This link joins the shoulder and elbow of a six-axis welding arm. Heights count from the shoulder axis, sideways distances from the arm's centre plane; the link stands on the left, seen from the robot's front.

- Shoulder drive: output face 98 mm left, 140 mm across, nine M10 threads on a 82 mm circle. Its fixed case, 183 mm across, ends 18 mm short of that face.
- Elbow drive: axis parallel and 690 mm up, output face 78 mm left, 94 mm across, six M8 threads on 68 mm. Its case is 133 mm across and ends 16 mm short.
- Torque peaks: 1,500 N m at the shoulder, 612 N m at the elbow.
- Two stop pins, 16 x 80 mm. One points backward, 2° below level, its tip 156 mm from the shoulder axis and 106 mm left. The other lies parallel to the axes, its tip 26 mm left, 575 mm up and 38 mm forward.
- A cable cover on the outer side: M4 screws on 78 x 340 mm, centred 350 mm up. Under it, two cable clips, 168 and 532 mm up, on an M5 screw each.
- Steel rings, 4 mm thick, under the heads of the output screws: 100 mm across at the shoulder, 86 mm at the elbow. Over each set of screws a sheet cap, 128 mm across, on four M4 screws on a 116 mm circle.
- A rubber stop pad, 22 x 44 mm, on the front edge, 125 mm up, on an M6 screw.
- Spatter and dust. 60 a year.

The link is lifted at every move, and 60 a year suit a sand pattern, so I cast it in A356 round one core. A closed box resists both bending and the twist from its sideways offset. Midway it is about 110 mm deep and 48 mm wide with walls of 6 to 8 mm. Its section modulus is near 50 cm³, so the 1,500 N m peak makes about 30 N/mm².

Two 38 mm windows support the core and let the sand out. They lie on the middle of the outer face, where bending is least, and the cable cover hides them.

Each end widens into a hub with a 14 mm web for the output screws. A 3 mm recess centres it on the drive, and a shroud runs round the case with 3 mm of air. The hubs are open from outside, so the screws are driven from there. Seats and the cover's land are milled from both sides. The core leaves solid metal round the upper stop pin.

The lower stop pin sits in a cast boss on the rim. Met 152 mm from the shoulder axis, the pin takes 9.9 kN at the 1,500 N m peak. The bare rim would hold only 29 mm of it, and the pin would press on the seat's mouth with about 290 N/mm², while A356 yields near 200 N/mm² even when hardened to T6. The boss is 40 mm wide and 44 mm long along the shoulder axis, and reaches 124 mm from it; the seat is 48 mm deep and the pressure about 97 N/mm². As cast, A356 yields below 100 N/mm², so the link is hardened to T6 before it is milled. The boss tapers both ways from the mould's parting, so that the pattern draws.

CAD program (CadQuery, mm):

```python
"""Upper arm."""

import math
import cadquery as cq

PITCH = {3: 0.5, 4: 0.7, 5: 0.8, 6: 1, 8: 1.25, 10: 1.5, 12: 1.75, 16: 2, 20: 1.5}  # M20 is a fine thread
CLEAR = {3: 3.4, 4: 4.5, 5: 5.5, 6: 6.6, 8: 9, 10: 11, 12: 13.5, 16: 18}
PRESS = 0.06
LEAD_IN = 0.5
CLAMP_HOLE = 6.5
REGISTER = 3
STOP_PIN = (16, 80)
STOP_SEAT = STOP_PIN[0] - PRESS / 2
ZERO_MARK = (3.5, 4)  # a hole on each side of a joint's seam: a gauge with two pins drops into both at the axis's zero
RV_25N = {"flange": 133, "hub": 94, "high": 36, "out": (68, 6, 8)}
RV_60N = {"flange": 183, "hub": 140, "high": 38, "out": (82, 9, 10)}
RUN_OUT = 3


def frame(origin, z, x):
    return cq.Location(cq.Plane(origin, x, z))


def pos(x, y, z):
    return cq.Location((x, y, z))


def rot(axis, angle):
    return cq.Location((0, 0, 0), axis, angle)


X, Y, Z = cq.Vector(1, 0, 0), cq.Vector(0, 1, 0), cq.Vector(0, 0, 1)
FLIP, CENTRE = rot((1, 0, 0), 180), [(0, 0)]
UPPER_ARM = 690
STOCK, DRAFT, CUTTER_R = 3, 2, 10  # on machined faces of sand castings
SHOULDER_X = -60
STOP_BOSS = (-68, 36)
SHOULDER_DOG = (-106, 92, 156)
DOG_BOSS = (124, 40, 44)  # cast round the shoulder's stop pin: reach from the axis, width, length along the axis
ARM_MID = -100
ARM_ROWS = [(-105, -105, 105, -128, -64, 5, ARM_MID), (10, -105, 105, -131, -64, 5, ARM_MID), (75, -88, 88, -133, -68, 5, ARM_MID), (155, -65, 65, -135, -77, 5, ARM_MID),
            (260, -56, 56, -135, -83, 5, ARM_MID), (450, -53, 53, -135, -83, 5, ARM_MID), (545, -57, 57, -134, -76, 5, ARM_MID), (620, -75, 75, -120, -54, 5, ARM_MID),
            (680, -87, 87, -111, -48, 5, ARM_MID), (778, -88, 88, -109, -48, 5, ARM_MID)]
ARM_ROOM = [(104, -61, 61, -120, -82, 4, ARM_MID), (155, -56, 56, -123, -84, 4, ARM_MID), (260, -49, 49, -123, -89, 4, ARM_MID), (450, -46, 46, -123, -89, 4, ARM_MID),
            (545, -49, 49, -123, -83, 4, ARM_MID), (611, -54, 54, -113, -68, 4, ARM_MID)]
ARM_HUBS, ARM_WEB, SHROUD_GAP = (105, 88), 14, 6
ARM_LAND, ARM_WINDOWS, ARM_WINDOW_D = -131, (235, 455), 38  # machined face under the cable cover; core windows
HUB_CAP, HUB_CAP_PCD, HUB_WELL, HUB_BOSS, HUB_CAP_X = (128, 2), 116, 102, 36, (-127, -106)
ELBOW_STOP = (-26, -38, 575)  # the tip of the pin that the elbow's neck meets at both ends of its travel
CABLE_COVER = (50, 400, 23)
COVER_Z = 350
COVER_SCREWS = (78, 340)
ARM_CLIPS_Z = (168, 532)
ELBOW_X = -42
CLIP_TAB = 9
J2_OUT = frame((SHOULDER_X, 0, 0), -X, Z)
J3_OUT = frame((ELBOW_X, 0, UPPER_ARM), -X, Z)


def radial(r, turn, z):
    """A place on a cylinder about z, looking outward."""
    return rot((0, 0, 1), turn) * frame((r, 0, z), X, Y)


ARM_STOPS = [J2_OUT * radial(SHOULDER_DOG[2], SHOULDER_DOG[1], SHOULDER_X - SHOULDER_DOG[0]), frame(ELBOW_STOP, X, Z)]
ZERO_MARKS = [(-82, -104, 0), (-70, -85, UPPER_ARM)]
COVER_SEAT = frame((ARM_LAND, 0, COVER_Z), -X, -Y)
CAP_SEATS = [frame((x, 0, z), -X, Z) for x, z in zip(HUB_CAP_X, (0, UPPER_ARM))]
ARM_BUFFER = frame((ARM_MID, -72, 125), -Y, X) * rot((1, 0, 0), -16)
ARM_CLIPS = [frame((ARM_LAND, -8, z), -X, -Y) for z in ARM_CLIPS_Z]


def ring(pcd, count):
    """Points on a bolt circle, straddling the x axis."""
    return [(pcd / 2 * math.cos(a), pcd / 2 * math.sin(a)) for a in (math.radians((180 + 360 * k) / count) for k in range(count))]


def corners(w, h):
    return sorted({(i * w / 2, j * h / 2) for i in (-1, 1) for j in (-1, 1)})


def disc(d, z0, z1, on, at=CENTRE):
    return cq.Workplane(cq.Plane(on)).workplane(offset=z0).pushPoints(at).circle(d / 2).extrude(z1 - z0)


def drill(on, at, d, depth):
    """Holes into the face whose z points out of the metal."""
    return disc(d, -depth, 0, on, at)


def tap_drill(m):
    return round(m - PITCH[m] + 0.01, 1)


def seat(on, d, depth):
    """A bore with its lead-in."""
    profile = [(0, 0), (d / 2 + LEAD_IN, 0), (d / 2, -LEAD_IN), (d / 2, -depth), (0, -depth)]
    return cq.Workplane("XZ").polyline(profile).close().revolve(360, (0, 0, 0), (0, 1, 0)).val().moved(on)


def cup(on, d, depth):
    """A cast pocket that opens along z with draft and has a rounded floor."""
    cone = cq.Solid.makeCone(d / 2, d / 2 + depth * math.tan(math.radians(DRAFT)), depth)
    return cq.Workplane(obj=cone).faces("<Z").edges().fillet(4).val().moved(on)


def output_face(on, reducer):
    """The face of the driven piece that looks at the reducer."""
    return on * pos(0, 0, reducer["high"] - REGISTER) * FLIP


def clip_screw(d):
    return [(-d / 2 - CLIP_TAB, 0)]


def cross_section(x, y0, y1, z0, z1, n, mid, slope):
    """The outline across X at x: y0 to y1 wide at height mid, z0 to z1 high. n: 2 an ellipse, 3 full, 6 nearly square. Both halves lean in from mid by slope, the draft."""
    y, half, edges = (y0 + y1) / 2, (y1 - y0) / 2, []
    for high in (z1 - mid, z0 - mid):
        lean = min(slope * abs(high), 0.6 * half)
        turns = [k * math.pi / 400 for k in range(401)]
        rise = [abs(math.sin(t)) ** (2 / n) if 0 < k < 400 else 0 for k, t in enumerate(turns)]
        fine = [cq.Vector(x, y + (half - lean * r) * math.copysign(abs(math.cos(t)) ** (2 / n), math.cos(t)), mid + high * r) for t, r in zip(turns, rise)]
        run = [0]
        for a, b in zip(fine, fine[1:]):
            run.append(run[-1] + (b - a).Length)
        points = [fine[0]]
        for k in range(1, 12):
            s = run[-1] * k / 12
            i = max(j for j, length in enumerate(run) if length <= s)
            points.append(fine[i] + (fine[i + 1] - fine[i]) * ((s - run[i]) / (run[i + 1] - run[i])))
        points.append(fine[-1])
        ways = [cq.Vector(0, -lean, way * high).normalized() * (run[-1] / 12) for way in (1, -1)]
        edges.append(cq.Edge.makeSpline(points, tangents=ways, parameters=list(range(13)), scale=False))
    return cq.Wire.assembleEdges(edges)


def rounded(s, depth, how):
    """Rows that close the end s over depth: a barrel about "z" (which narrows at its tip, for draft), or "flat" with an edge of that radius."""
    x, y0, y1, z0, z1, n, mid = s
    y, out = (y0 + y1) / 2, []
    for f in (0.12, 0.2, 0.3, 0.4, 0.5, 0.6, 0.7, 0.8, 0.87, 0.93, 0.97, 0.99, 1):
        fy, fz = {"z": (f, 1 - (1 - f) ** 4 * 1.3), "flat": (1, 1)}[how]
        edge = abs(depth) * (1 - f) * (how == "flat")
        out.append((x + depth * (1 - math.sqrt(1 - f * f)), y + (y0 - y) * fy + edge, y + (y1 - y) * fy - edge, mid + (z0 - mid) * fz + edge, mid + (z1 - mid) * fz - edge, n, mid))
    return out


def even(rows):
    """Rows at even steps, on curves that pass through the given ones and never overshoot them: a loft through uneven sections bulges."""
    steps = [math.hypot(b[0] - a[0], max(abs(v - u) for u, v in zip(a[1:5], b[1:5]))) for a, b in zip(rows, rows[1:])]
    rates = [[(v - u) / h for u, v in zip(a, b)] for a, b, h in zip(rows, rows[1:], steps)]
    slopes = [rates[0], *([2 * p * q / (p + q) if p * q > 0 else 0 for p, q in zip(a, b)] for a, b in zip(rates, rates[1:])), rates[-1]]
    out, count = [], min(max(round(sum(steps) / 15), 20), 40)
    for i in range(count):
        s, k = i * sum(steps) / (count - 1), 0
        while k < len(steps) - 1 and s > steps[k]:
            s, k = s - steps[k], k + 1
        t, h = s / steps[k], steps[k]
        out.append([(1 + 2 * t) * (1 - t) ** 2 * a + t * (1 - t) ** 2 * h * p + t * t * (3 - 2 * t) * b + t * t * (t - 1) * h * q
                    for a, b, p, q in zip(rows[k], rows[k + 1], slopes[k], slopes[k + 1])])
    return out


def sculpt(rows, at, start, end):
    """A smooth solid along the plane's x through rows (x, y0, y1, z0, z1, n, mid). start and end: (depth, how) closes that end."""
    rows = even(rounded(rows[0], start[0], start[1]) + rows[1:-1] + rounded(rows[-1], -end[0], end[1])[::-1])
    near = [(rows[max(k - 1, 0)], rows[min(k + 1, len(rows) - 1)]) for k in range(len(rows))]
    steep = [min(math.hypot(1, max(abs(b[1] - a[1]), abs(b[2] - a[2])) / (b[0] - a[0])), 4) for a, b in near]
    sections = [cross_section(*r, math.tan(math.radians(DRAFT)) * s).moved(at) for r, s in zip(rows, steep)]
    return cq.Workplane(obj=cq.Solid.makeLoft(sections))


RISING = frame((0, 0, 0), X, Z)
JOINTS = ((J2_OUT, RV_60N), (J3_OUT, RV_25N))


def upper_arm_skin():
    reach, wide, long = DOG_BOSS
    parting = J2_OUT * rot((0, 0, 1), SHOULDER_DOG[1]) * pos(reach - wide / 2, 0, SHOULDER_X - ARM_MID)
    boss = (
        cq.Workplane(cq.Plane(parting))
        .placeSketch(cq.Sketch().rect(wide, wide).vertices().fillet(6))
        .extrude(long / 2, taper=DRAFT)  # its sides are drafted from the parting
        .mirror("YZ", (ARM_MID, 0, 0), union=True)
    )
    skin = sculpt(ARM_ROWS, RISING, start=(ARM_HUBS[0], "z"), end=(ARM_HUBS[1], "z")).union(boss)
    for on, reducer in JOINTS:
        skin = (
            skin.cut(cup(output_face(on, reducer), reducer["flange"] + SHROUD_GAP, 2 * reducer["high"]))
            .cut(cup(on * pos(0, 0, reducer["high"] + ARM_WEB + 3 * STOCK), HUB_WELL - 2 * STOCK, reducer["high"]))
            .cut(cup(output_face(on, reducer) * pos(0, 0, -REGISTER - 1.5), HUB_BOSS + 10, 10))
        )
    return skin


def upper_arm_core():
    return (
        sculpt(ARM_ROOM, RISING, start=(12, "flat"), end=(12, "flat"))
        .union(disc(ARM_WINDOW_D, -20, 2 * STOCK, COVER_SEAT, [(0, z - COVER_Z) for z in ARM_WINDOWS]))
        .cut(drill(ARM_STOPS[1], CENTRE, STOP_BOSS[1], STOP_PIN[1] + 20))  # leaves this much metal round the stop pin's seat
    )


arm = upper_arm_skin().cut(upper_arm_core())

cover_land = (
    cq.Workplane(cq.Plane(COVER_SEAT))
    .rect(2 * ARM_HUBS[0], CABLE_COVER[1] + 60)
    .extrude(12)
    .edges("|X")
    .fillet(CUTTER_R)
)
arm = arm.cut(cover_land).cut(drill(COVER_SEAT, corners(*COVER_SCREWS), 4, 16))
for clip in ARM_CLIPS:
    arm = arm.cut(drill(clip, clip_screw(14), 5, 12))

for (on, reducer), cap in zip(JOINTS, CAP_SEATS):
    face = output_face(on, reducer)
    pcd, count, screw = reducer["out"]
    well = (
        cq.Workplane(cq.Plane(on * pos(0, 0, reducer["high"] + ARM_WEB)))
        .circle(HUB_WELL / 2)
        .circle(HUB_BOSS / 2)
        .extrude(30)
    )
    arm = (
        arm.cut(seat(face, reducer["hub"], REGISTER))
        .cut(drill(face, ring(pcd, count), CLEAR[screw], REGISTER + ARM_WEB))
        .cut(well)
        .cut(drill(face, corners(0, HUB_BOSS - 2 * CLAMP_HOLE), CLAMP_HOLE, 30))  # they hold the arm while it is milled, under the hub cap
        .cut(disc(HUB_CAP[0] + 2, 0, 20, cap))
        # blind M4 threads, two diameters deep, drilled some pitches deeper
        .cut(drill(cap, ring(HUB_CAP_PCD, 4), 4, 2 * 4))
        .cut(drill(cap, ring(HUB_CAP_PCD, 4), tap_drill(4), 2 * 4 + RUN_OUT * PITCH[4]))
    )

arm = arm.cut(drill(ARM_BUFFER * pos(0, 0, 1), CENTRE, 6, 18))
for tip in ARM_STOPS:
    arm = arm.cut(drill(tip, CENTRE, STOP_SEAT, STOP_PIN[1]))
for at in ZERO_MARKS:
    arm = arm.cut(disc(ZERO_MARK[0], -ZERO_MARK[1], STOCK, frame(at, -Y, X)))

result = arm
```
